Where a drone's removable nose cone meets its pod, something must back the joint from inside.

Heights are from the ground; lengths are from the joint plane.
- The pod there is about 184 mm wide at height 370 and its roof is at 453. Both shells are 1.5 mm thick, and the surface narrows forward.
- The lower shell ends at the joint and reaches up to 370. The part is bonded into it.
- A removable hatch covers the pod above 370 and needs a rest at its front end.
- The nose cone has six 2.2 mm tapping screws a side, 9 mm ahead of the joint, at heights 245 to 395 in steps of 30. They are 6.5 mm long.
- A camera, 120 mm across, hangs in the belly below the joint and must stay free.
- Petrol vapour may reach it. 60 a year.

The part has to follow a surface that curves both ways, so I cut it from a thick PET liner formed to the shape of the nose itself. PET withstands petrol.

It is a hoop 36 mm wide, 18 mm on each side of the joint: one half is bonded in the lower shell, the other receives the nose cone. Over the roof it carries the hatch's front end without being fixed to it.

The hoop is open at the bottom and ends at height 230. A closed ring would cross the belly where the camera hangs. The lowest screws still sit 15 mm above its ends.

It is 4.5 mm thick. A 6.5 mm screw passes through the 1.5 mm cone, a gap of 0.1 mm and then the whole thickness, and its tip comes out 0.4 mm beyond. Its point takes up nearly 2 mm, so about 3 mm of the hoop holds full thread. Twelve pilot holes of 1.7 mm are drilled in a jig.

CAD program (CadQuery, mm):

```python
"""Nose ring. Bonded in the lower shell; the hatch rests on it and the nose cone is screwed to it.

x runs forward from the wing's leading edge, so that the joint plane is at x = 722; y runs to the left, and z up from the ground.
"""

import math
import cadquery as cq

POD_SKIN = 1.5
GLUE = 0.1  # bond line
POD_ROOM = POD_SKIN + GLUE
PILOT = 1.7
FAR = 2000  # reaches past any piece
POD_ROWS = (  # x, half width, roof, shoulder, widest line, chine, belly
    (-400, 95, 469, 447, 370, 322, 293), (-330, 111, 470, 455, 370, 266, 226), (-280, 119, 471, 458, 370, 243, 201),
    (-220, 124, 471, 460, 370, 238, 195), (-120, 125, 471, 461, 370, 238, 195), (-40, 125, 472, 462, 370, 238, 195),
    (30, 125, 486, 466, 370, 238, 195), (120, 125, 503, 469, 370, 238, 195), (220, 125, 517, 470, 370, 238, 195),
    (360, 124, 528, 469, 370, 238, 195), (480, 121, 522, 458, 370, 236, 195), (600, 111, 499, 435, 370, 234, 195),
    (722, 92, 453, 404, 370, 238, 199), (780, 74, 414, 378, 350, 244, 209), (825, 52, 366, 342, 318, 250, 223),
    (852, 29, 318, 306, 291, 258, 240), (866, 6, 280, 276, 272, 268, 264))
POD_STATIONS = (*range(-400, 751, 50), 790, 820, 842, 857, 866)
NOSE_JOINT = 722
STRAP_HALF = 18
STRAP_T = 4.5
SCREW_ROW = 9
NOSE_RING_Z = 230
NOSE_SCREW_Z = range(245, 396, 30)
X, Y = cq.Vector(1, 0, 0), cq.Vector(0, 1, 0)


def between(pair, share):
    return pair[0] + (pair[1] - pair[0]) * share


def on_surface(body, start, way):
    """The point where a ray from inside leaves the body, and the outward normal there."""
    ray = cq.Edge.makeLine(start, start + way * FAR).intersect(body)
    end = max(ray.Vertices(), key=lambda v: (v.Center() - start).dot(way))
    face = min(body.Faces(), key=lambda f: f.distance(end))
    return end.Center(), face.normalAt(end.Center())


def pod_row(x):
    """The rows at x, on curves that pass through them and never overshoot."""
    k = min(max(sum(row[0] <= x for row in POD_ROWS) - 1, 0), len(POD_ROWS) - 2)
    rates = [[(v - u) / (b[0] - a[0]) for u, v in zip(a, b)] for a, b in zip(POD_ROWS, POD_ROWS[1:])]
    slopes = [rates[0], *([2 * p * q / (p + q) if p * q > 0 else 0 for p, q in zip(a, b)] for a, b in zip(rates, rates[1:])), rates[-1]]
    h = POD_ROWS[k + 1][0] - POD_ROWS[k][0]
    t = (x - POD_ROWS[k][0]) / h
    return [(1 + 2 * t) * (1 - t) ** 2 * a + t * (1 - t) ** 2 * h * p + t * t * (3 - 2 * t) * b + t * t * (t - 1) * h * q
            for a, b, p, q in zip(POD_ROWS[k], POD_ROWS[k + 1], slopes[k], slopes[k + 1])]


def pod_net(x):
    """Control points of the left half of a section, from the roof round to the belly."""
    _, half, roof, shoulder, mid, chine, belly = pod_row(x)
    return [cq.Vector(x, half * y, z) for y, z in (
        (0.3, roof), (0.76, between((shoulder, roof), 0.72)), (0.975, shoulder), (0.99, between((mid, shoulder), 0.7)), (1, mid),
        (0.975, between((chine, mid), 0.12)), (0.965, between((chine, belly), 0.12)), (0.76, belly), (0.4, belly))]


def net_curve(net):
    """The quadratic B-spline of a control net, given by its points and tangents at the knots."""
    legs = [b - a for a, b in zip(net, net[1:])]
    points = [net[0], *((a + b) * 0.5 for a, b in zip(net[1:-2], net[2:-1])), net[-1]]
    tangents = [legs[0] * 2, *legs[1:-1], legs[-1] * 2]
    return cq.Edge.makeSpline(points, tangents=tangents, parameters=[float(k) for k in range(len(points))], scale=False)


def pod_section(x, inset):
    net, ahead, astern = pod_net(x), pod_net(x + 1), pod_net(x - 1)
    across = lambda p: cq.Vector(p.x, -p.y, p.z)
    ring = [across(net[0]), *net, across(net[-1])]
    normals = [X.cross((b - a).normalized()) for a, b in zip(ring, ring[1:])]
    for k, (a, b) in enumerate(zip(normals, normals[1:])):
        normal = (a + b).normalized()
        taper = math.hypot(1, (ahead[k] - astern[k]).dot(normal) / 2)
        net[k] = net[k] - normal * (inset * min(taper, 2.2) / math.sqrt(normal.dot(a)))
    halves = ([*net[4::-1], *map(across, net[:5])], [*net[4:], *map(across, net[:3:-1])])
    return cq.Wire.assembleEdges([net_curve(points) for points in halves])


def pod_body(inset=0.0):
    stations = POD_STATIONS if not inset else (POD_STATIONS[0] - 1, *POD_STATIONS[1:-1], POD_STATIONS[-1] - 3) if inset < 2 else POD_STATIONS[:-3]
    return cq.Solid.makeLoft([pod_section(x, inset) for x in stations])


part = (
    cq.Workplane(obj=pod_body(POD_ROOM))
    .cut(cq.Workplane(obj=pod_body(POD_ROOM + STRAP_T)))
    .intersect(
        cq.Workplane(origin=(NOSE_JOINT, 0, NOSE_RING_Z))
        .box(2 * STRAP_HALF, 2 * FAR, FAR, centered=(True, True, False))
    )
)

# Pilot holes for the nose cone's screws, square to the pod's skin
pod = pod_body()
for z in NOSE_SCREW_Z:
    for side in (1, -1):
        point, normal = on_surface(pod, cq.Vector(NOSE_JOINT + SCREW_ROW, 0, z), Y * side)
        part = part.cut(cq.Workplane(obj=cq.Solid.makeCylinder(PILOT / 2, 9, point, normal * -1)))

result = part
```
